- Keeps nine piston shoes down on a swash plate while the pistons draw oil.
- Datum: the tilt centre on the shaft axis. Heights are square to the swash plate, toward it.
- Shoes: 23 mm bodies, and 31 mm flanges whose backs lie at height 8. At 16° of tilt their centres move between R48 and R49.9, and about 1 mm sideways.
- Running face for the shoes: at height 13.
- Spherical bush: R30 dome round the tilt centre, pushing toward the swash plate with 1.1 kN from nine springs. The plate must swivel on it by 16°.
- Pump casing: 150 mm wide inside.
- The shoes drag the plate round at 1,950 rpm, in oil.
- Two pumps per product make 2,400 a year.

The 1.1 kN from the springs enters at the middle and has to reach nine shoes evenly, about 120 N each. A disc with a spherical seat does this at any tilt, because the seat is centred on the tilt axis.

It is turned from 31CrMoV9, then the nine holes are milled. Nitriding protects the seat and hole edges, which rub.

The holes lie at R49, midway along the shoes' path from R48 to R49.9. At 27.5 mm they give the 23 mm bodies 2.25 mm all round, more than the 1 mm of wander, and the flanges still overlap by 1.75 mm when centred. Between holes 6 mm of steel is left, and the 132 mm outside diameter leaves a 3.25 mm rim.

The disc is 5 mm thick. A hub rises to height 12.5 to give the seat its depth, 0.5 mm short of the running face. Its 63 mm diameter clears the shoe flanges by 1 mm.

The part in build123d (millimetres):

```python
"""Set plate."""

from math import cos, radians, sin, sqrt, tan
from typing import NamedTuple
from build123d import *

Z = Vector(0, 0, 1)
LEAD_SLOPE = tan(radians(30))
PISTONS = 9
SHOE_FLANGE = 8
SET_R, SET_T, SET_HUB_R, SET_HUB, SET_PITCH_R, SET_HOLE, SPHERE_R = 66, 5, 31.5, 12.5, 49, 27.5, 30
PISTON_ANGLES = [90 + k * 360 / PISTONS for k in range(PISTONS)]


class Bore(NamedTuple):
    """A round hole from its mouth. kind: drill, flat (square floor), fit (H7), tap, lead (a cone), oil (gun-drilled) or deep (gun-drilled, H7)."""
    at: Vector
    along: Vector
    d: float
    depth: float
    kind: str = "drill"
    pitch: float = 0


def hole(at, along, d, depth, kind="drill"):
    return [Bore(Vector(at), along, d, depth, kind)]


def every(groups):
    return [item for group in groups for item in group]


def polar(r, angle):
    return r * cos(radians(angle)), r * sin(radians(angle))


def leg(hypotenuse, side):
    return sqrt(hypotenuse**2 - side**2)


def drill(bores):
    add([Solid.make_cone(b.d / 2 + b.depth * LEAD_SLOPE, b.d / 2 - LEAD_SLOPE, b.depth + 1, Plane(b.at, z_dir=b.along)) if b.kind == "lead"
         else Solid.make_cylinder(b.d / 2, b.depth + 3, Plane(b.at - 3 * b.along, z_dir=b.along)) for b in bores], mode=Mode.SUBTRACT)


def outline(points):
    """A face through points; a third number is the radius of the arc to that point, clockwise if positive."""
    with BuildSketch(mode=Mode.PRIVATE) as sketch:
        with BuildLine():
            for a, b in zip(points, [*points[1:], points[0]]):
                RadiusArc(a[:2], b[:2], b[2]) if len(b) == 3 else Line(a[:2], b)
        make_face()
    face = sketch.face()
    return face if face.normal_at().Z > 0 else -face


def turned(points):
    revolve(Plane.XZ * outline(points), Axis.Z)


SET_BACK = SHOE_FLANGE - SET_T
SET_OUTSIDE = [(SET_HUB_R, SET_HUB), (SET_HUB_R, SHOE_FLANGE), (SET_R, SHOE_FLANGE), (SET_R, SET_BACK)]
SET_SEAT = [(SPHERE_R + 0.6, SET_BACK), (leg(SPHERE_R, 7), 7), (leg(SPHERE_R, SET_HUB), SET_HUB, -SPHERE_R)]
SET_HOLES = every(hole((*polar(SET_PITCH_R, a), SHOE_FLANGE), -Z, SET_HOLE, SET_T + 0.5, "flat") for a in PISTON_ANGLES)

with BuildPart() as plate:
    turned([*SET_OUTSIDE, *SET_SEAT])
    drill(SET_HOLES)

result = plate.part
```
